This is the fixed outer body of a robot joint's gear reducer. It holds the ring of pins that the gearing pushes against, and the joint's main bearing. Heights run from the reducer's output face, z = 0.

- Robot frame: 190 mm flange with its front face at z = 31; sixteen M8 screws on 175; pilots 160 h7 in front and behind; two M8 jacking threads.
- Rear pilot: sealed by an O-ring of 3.53 mm cord.
- Forty pins, 6.004 mm at most, on a 132 mm circle, z = 32 to 54. Discs inside them sweep a radius of 65.5.
- Bearing outer rings 145 x 11, pressed in: z = 21 to 32 and 55.8 to 66.8. A loose ring, 144.9 x 1.8, lies under the rear one and must be centred.
- Lip seal 152 x 9, z = 9 to 18.
- Torque: 412 N m rated, 2,000 in a stop.
- 12,000 a year.

The pins must stand true to the bearings and pilots, so everything is finished from the pin grooves. Ductile iron is sand cast and turned, and one broach cuts all forty grooves. It can pass right through, because the bearing seats (144.97) are wider than the groove floors (138).

The land between grooves is 131.5 across. It reaches 0.25 inside the pins' centres, so each groove wraps just over half a pin, yet it clears the discs' sweep by 0.25.

The flange runs from z = 31 to 55, right around the pins, so torque goes straight to the screws: 2,000 / (0.0875 × 16) = 1.4 kN each.

Grinding reliefs 0.9 wide sit at the seats' inner corners. The loose ring is 1.8 thick, so half of it still lies on the ground seat and is centred. The O-ring groove is 2.8 deep, which squeezes the cord by a fifth and leaves 4.7 of wall over the bearing seat.

CAD program (CadQuery, mm):

```python
"""Case."""

import math
import cadquery as cq

EDGE, SMALL_EDGE = 0.5, 0.3  # chamfers on edges and lead-ins
PINS = 40
PIN_D = 6  # the middle one of five grades 0.002 apart, from which the fitter sets the mesh
PIN_CIRCLE_R = 66
MESH_FRONT, MESH_REAR = 32, 54  # pins, discs, eccentrics and posts lie between these
MESH_W = MESH_REAR - MESH_FRONT
FLANGE_D, FLANGE_FRONT, FLANGE_REAR = 190, 31, 55
PILOT_D, PILOT_BLEND = 160, 0.5  # h7, front and rear
CASE_FRONT = 9
CASE_REAR = 68.5
BOLTS, BOLT_CIRCLE_D, BOLT_HOLE_D = 16, 175, 9  # M8 clearance, ISO 273
JACK_M = 8
JACK_ANGLE = -180 / BOLTS
JACKS = 2  # one to each side
O_RING_GROOVE_D, O_RING_GROOVE_W, O_RING_GROOVE_FRONT = 154.4, 5, 59.5  # for an AS568-258 O-ring
LAND_D = 131.5  # between the pins
PIN_GROOVE_D = 6.004
PIN_GROOVE_R = PIN_CIRCLE_R - (PIN_GROOVE_D - PIN_D) / 2  # the pins lie on the grooves' floors
SEAT_RELIEF_D, SEAT_RELIEF_W = 145.8, 0.9  # half as wide as the spacer, which the seat therefore centres
SEAL_OD = 152
SEAL_BORE_L = 9.5  # the seal is pressed in flush, clear of the floor
MAIN_SEAT_D = 144.97  # N7, in the case
OUTPUT_EDGE = 0.8


def chamfered(*corners):
    """The points of a half section from its corners: (r, z), or (r, z, chamfer)."""
    points = []
    for k, (r, z, *edge) in enumerate(corners):
        if not edge:
            points.append((r, z))
            continue
        for r1, z1, *_ in (corners[k - 1], corners[(k + 1) % len(corners)]):
            share = edge[0] / math.hypot(r1 - r, z1 - z)
            points.append((r + (r1 - r) * share, z + (z1 - z) * share))
    return points


def revolved(*corners):
    return cq.Workplane("XZ").polyline(chamfered(*corners)).close().revolve(360, (0, 0, 0), (0, 1, 0))


def flange_hole(d):
    """A hole through the flange, countersunk on both faces."""
    r, mouth_r = d / 2, d / 2 + SMALL_EDGE
    return revolved(
        (0, FLANGE_FRONT), (mouth_r, FLANGE_FRONT), (r, FLANGE_FRONT + SMALL_EDGE),
        (r, FLANGE_REAR - SMALL_EDGE), (mouth_r, FLANGE_REAR), (0, FLANGE_REAR)).val()


flange_r, pilot_r, seat_r, relief_r, groove_r = FLANGE_D / 2, PILOT_D / 2, MAIN_SEAT_D / 2, SEAT_RELIEF_D / 2, O_RING_GROOVE_D / 2
groove_rear, seal_floor = O_RING_GROOVE_FRONT + O_RING_GROOVE_W, CASE_FRONT + SEAL_BORE_L
case = revolved(
    (SEAL_OD / 2, CASE_FRONT, EDGE), (pilot_r, CASE_FRONT, OUTPUT_EDGE), (pilot_r, FLANGE_FRONT), (flange_r, FLANGE_FRONT, EDGE),
    (flange_r, FLANGE_REAR, EDGE), (pilot_r, FLANGE_REAR), (pilot_r, O_RING_GROOVE_FRONT), (groove_r, O_RING_GROOVE_FRONT),
    (groove_r, groove_rear), (pilot_r, groove_rear), (pilot_r, CASE_REAR, OUTPUT_EDGE), (seat_r, CASE_REAR, EDGE),
    (seat_r, MESH_REAR + SEAT_RELIEF_W), (relief_r, MESH_REAR + SEAT_RELIEF_W), (relief_r, MESH_REAR), (LAND_D / 2, MESH_REAR),
    (LAND_D / 2, MESH_FRONT), (relief_r, MESH_FRONT), (relief_r, MESH_FRONT - SEAT_RELIEF_W), (seat_r, MESH_FRONT - SEAT_RELIEF_W),
    (seat_r, seal_floor, EDGE), (SEAL_OD / 2, seal_floor))
case = (
    case.edges("%CIRCLE")
    .filter(lambda e: abs(e.radius() - pilot_r) < 0.01 and min(abs(e.Center().z - z) for z in (FLANGE_FRONT, FLANGE_REAR)) < 0.01)
    .fillet(PILOT_BLEND)
)

pin_grooves = (
    cq.Workplane("XY", origin=(0, 0, MESH_FRONT))
    .polarArray(PIN_GROOVE_R, 0, 360, PINS)
    .circle(PIN_GROOVE_D / 2)
    .extrude(MESH_W)
)
bolt_hole, jack_hole = flange_hole(BOLT_HOLE_D), flange_hole(JACK_M)
bolt_holes = cq.Workplane("XY").polarArray(BOLT_CIRCLE_D / 2, 0, 360, BOLTS).eachpoint(lambda loc: bolt_hole.moved(loc))
jack_holes = cq.Workplane("XY").polarArray(BOLT_CIRCLE_D / 2, JACK_ANGLE, 360, JACKS).eachpoint(lambda loc: jack_hole.moved(loc))

result = case.cut(pin_grooves).cut(bolt_holes).cut(jack_holes)
```
